Seven leads from inside a servo motor's housing, and an earth lead from its top, must leave toward the tail through a power receptacle. Design the piece between them. Zero is the middle of its seat on the flat top of the housing, with x to the tail.

The flat is 40 wide and painted like the rest of the housing, with four M3 threads on a 32 square. Inside that square stand a grommet, Ø17, at x = 8, and an M4 earth screw with its lug, 8.5 high, at x = -4.5 and 10.5 to the left. A 1 mm rubber gasket, squeezed to 0.8, seals the seat. The receptacle has a 38 square flange with M3 screws on a 30 square, and a Ø25 barrel reaching 7 inward. The leads, up to 2.2 thick, need slack so that it can be drawn out.

Stay within 65 above the seat. The piece must be earthed through its fixing and keep out coolant spray; expect knocks from cables. Yearly need: 4,000.

A hollow bend with two sealing faces suits die casting in A380. The die parts on the middle plane. One slide forms the whole underside and another the bore behind the receptacle, so no parting line crosses the gasket.

The underside is milled to leave four corner feet, with a cross-shaped seat 0.8 deep between them. The feet take the screws' load and earth the piece, and they fix the squeezed gasket's height at 0.8. Paint would insulate them, so the feet and the flat under them must be kept bare.

The receptacle's face stands 26 behind the middle, with its centre 34.8 up. The chamber reaches forward from there, so the leads can bend in a slack loop. It is 38 wide outside over the earth screw and only 24 at the front.

The barrel overhangs the two tail-side screws. I cut a niche under it on each side, which leaves about 19 mm above the base on each screw's axis, but only 15.7 at the inner edge of its head. M3 x 12 screws, 15 long with their heads, just go in sideways and are tightened with a ball-end key leant about 10°. That is awkward, but it keeps the piece short.

CAD program (CadQuery, mm):

```python
"""Elbow. X runs to the tail; z = 0 is the gasket's seat, 0.8 above the housing's flat, on which the feet stand."""

from math import radians, tan
import cadquery as cq

FRAME = 115
STOCK = 0.5  # on cast faces that are machined
DRAFT = 1.5
LONG_DRAFT = 1
ROOT_R = 0.6
PITCH = {2.5: 0.45, 3: 0.5, 4: 0.7, 5: 0.8, 6: 1}  # ISO 261 coarse threads
CLEARANCE = {2.5: 2.9, 3: 3.4, 4: 4.5, 5: 5.5}  # ISO 273 medium
DRILL_POINT = 140
ELBOW_BASE = 40
ELBOW_BASE_T = 6
ELBOW_SCREWS = 32
ELBOW_H, ELBOW_W, SPINE_W, SPINE_FRONT = 51.5, 38, 24, -19
RELIEF_X, NICHE_X, BARREL_Z, BARREL_D = -12, 10, 36, 39
HEAD, HEAD_FROM, HEAD_FACE, HEAD_Z = 39, 19, 26, 34
HEAD_BORE_D, ELBOW_WALL = 26, 3
GASKET_GAP = 0.8
GASKET_LANE = 26
POWER = dict(flange=38, holes=30, screw=3, thick=3.2, shell=34, pitch=1.5, length=23, barrel=25, back=7)  # the receptacle, an M34 x 1.5 box mount


def outline(corners):
    """A closed sketch through (x, y) or (x, y, corner radius)."""
    points = [c[:2] for c in corners]
    sketch = cq.Sketch().polygon([*points, points[0]])
    for x, y, radius in [c for c in corners if len(c) > 2]:
        sketch = sketch.vertices(cq.selectors.NearestToPointSelector((x, y, 0))).fillet(radius).reset()
    return sketch


def both_sides(corners):
    return corners + [(x, -y, *r) for x, y, *r in reversed(corners) if y]


def square(span):
    return [(a * span / 2, b * span / 2) for a in (1, -1) for b in (1, -1)]


def drill_depth(d, thread):
    """Full-diameter depth of the core hole under a blind thread."""
    return thread + 2 * PITCH[d]


def tapped_hole(d, thread):
    """A blind tapped hole, from z = 0 downward."""
    core, depth = (d - PITCH[d]) / 2, drill_depth(d, thread)
    return (
        cq.Workplane("XZ")
        .polyline([(0, 0), (d / 2, 0), (d / 2, -thread), (core, -thread), (core, -depth),
                   (0, -depth - core / tan(radians(DRILL_POINT / 2)))])
        .close()
        .revolve(360, (0, 0), (0, 1))
    )


M3_DEEP = 7
BASE_LAND = ELBOW_BASE_T - 0.1  # the base's height at its sides
BASE_AS_CAST = -GASKET_GAP - STOCK


def elbow_cores():
    """The room inside the elbow: the part that opens downward, and the bore behind the receptacle."""
    bottom = BASE_AS_CAST - 1
    spine, wide = SPINE_W / 2 - ELBOW_WALL, ELBOW_W / 2 - ELBOW_WALL + 0.5
    front, relief, back = SPINE_FRONT + ELBOW_WALL - 0.5, RELIEF_X + ELBOW_WALL - 0.5, NICHE_X - ELBOW_WALL + 0.5
    plan = [(front, spine, 2), (relief, spine), (relief, wide, 2), (back, wide, 2)]
    shaft = (
        cq.Workplane(origin=(0, 0, bottom))
        .placeSketch(outline(both_sides(plan)))
        .extrude(ELBOW_H - ELBOW_WALL - bottom, taper=LONG_DRAFT)
        .faces(">Z").edges().fillet(ROOT_R)
    )
    length = ELBOW_BASE / 2 - ELBOW_WALL
    tail = (
        cq.Workplane(origin=(length / 2, 0, bottom))
        .placeSketch(cq.Sketch().rect(length, SPINE_W - 2 * ELBOW_WALL).vertices().fillet(2))
        .extrude(HEAD_Z, taper=DRAFT)
    )

    mouth = HEAD_FACE + STOCK + 1
    bore = (
        cq.Workplane("ZY", origin=(mouth, 0, HEAD_Z))
        .circle(HEAD_BORE_D / 2 + 0.2)
        .extrude(HEAD_FACE - 3, taper=DRAFT)
    )
    upper = (
        cq.Workplane("ZY", origin=(mouth, 0, ELBOW_H - ELBOW_WALL - 10))
        .placeSketch(cq.Sketch().rect(20, ELBOW_W - 2 * ELBOW_WALL - 2).vertices().fillet(7.5))
        .extrude(HEAD_FACE - 3, taper=DRAFT)
    )
    return shaft.union(tail), bore.union(upper)


def elbow_casting():
    """Parted on its middle plane, with draft toward both sides. One slide forms the whole underside, so that no parting crosses the gasket's seat."""
    half, lean = ELBOW_BASE / 2, tan(radians(LONG_DRAFT))
    spine, wide, head = SPINE_W / 2, ELBOW_W / 2, HEAD / 2

    # room for the rear screw, under the barrel that leads to the receptacle
    niche = (
        cq.Workplane()
        .polyline([(NICHE_X, spine), (FRAME, spine), (FRAME, spine + 10),
                   (NICHE_X - 10 * tan(radians(2 * LONG_DRAFT)), spine + 10)])
        .close()
        .extrude(BARREL_Z)
        .cut(cq.Workplane("YZ", origin=(0, 0, BARREL_Z)).circle(BARREL_D / 2).extrude(1.5 * FRAME, both=True))
    )

    plan = [(SPINE_FRONT, 0), (SPINE_FRONT + spine * lean, spine, 2), (RELIEF_X, spine, 3.5), (RELIEF_X + (wide - spine) * lean, wide, 2),
            (half - wide * lean, wide), (half, 0)]
    top = (
        cq.Workplane("YZ")
        .polyline([(0, 0), (half, 0), (half, ELBOW_H - half * lean), (0, ELBOW_H)])
        .close()
        .extrude(FRAME, both=True)
    )
    column = (
        cq.Workplane(origin=(0, 0, 1))
        .placeSketch(outline(plan))
        .extrude(ELBOW_H)
        .intersect(top)
        .faces(">Z").edges()
        .filter(lambda e: e.Center().y > 0.1 and e.Center().x < half - 1)
        .fillet(1.5)
        .cut(niche)
        .mirror("XZ", union=True)
    )

    plan = [(-half, 0), (-half + half * lean, half, 3), (half - half * lean, half, 3), (half, 0)]
    side = [(BASE_AS_CAST, 0), (BASE_AS_CAST, half), (BASE_LAND, half), (BASE_LAND + half * lean, 0)]
    base = (
        cq.Workplane()
        .placeSketch(outline(both_sides(plan)))
        .extrude(10, both=True)
        .intersect(cq.Workplane("ZY").placeSketch(outline(both_sides(side))).extrude(FRAME, both=True))
    )

    face = [(HEAD_Z - head, 0), (HEAD_Z - head + head * lean, head + 0.3, 3), (HEAD_Z + head - head * lean, head + 0.3, 3), (HEAD_Z + head, 0)]
    plan = [(HEAD_FROM, 0), (HEAD_FROM + half * lean, half), (HEAD_FACE + STOCK, half), (HEAD_FACE + STOCK + half * lean, 0)]
    flange = (
        cq.Workplane("ZY")
        .placeSketch(outline(both_sides(face)))
        .extrude(FRAME, both=True)
        .intersect(cq.Workplane().placeSketch(outline(both_sides(plan))).extrude(FRAME))
    )

    casting = column.union(base).union(flange)
    for core in elbow_cores():
        casting = casting.cut(core)
    return casting


machined = cq.Workplane(origin=(HEAD_FACE - FRAME, 0, -GASKET_GAP)).box(FRAME, FRAME, FRAME, centered=(False, True, False))
lane = cq.Workplane().rect(FRAME, GASKET_LANE).extrude(-2)
screw_hole = tapped_hole(3, M3_DEEP).val()

elbow = (
    elbow_casting()
    .intersect(machined)
    .cut(lane)
    .cut(lane.rotate((0, 0, 0), (0, 0, 1), 90))
    .copyWorkplane(cq.Workplane(origin=(0, 0, ELBOW_BASE_T + 0.5)))
    .pushPoints(square(ELBOW_SCREWS))
    .hole(CLEARANCE[3], ELBOW_BASE_T + 2)
    .copyWorkplane(cq.Workplane("YZ", origin=(HEAD_FACE, 0, HEAD_Z)))
    .pushPoints(square(POWER["holes"]))
    .cutEach(lambda loc: screw_hole.moved(loc), True)
)

result = elbow
```
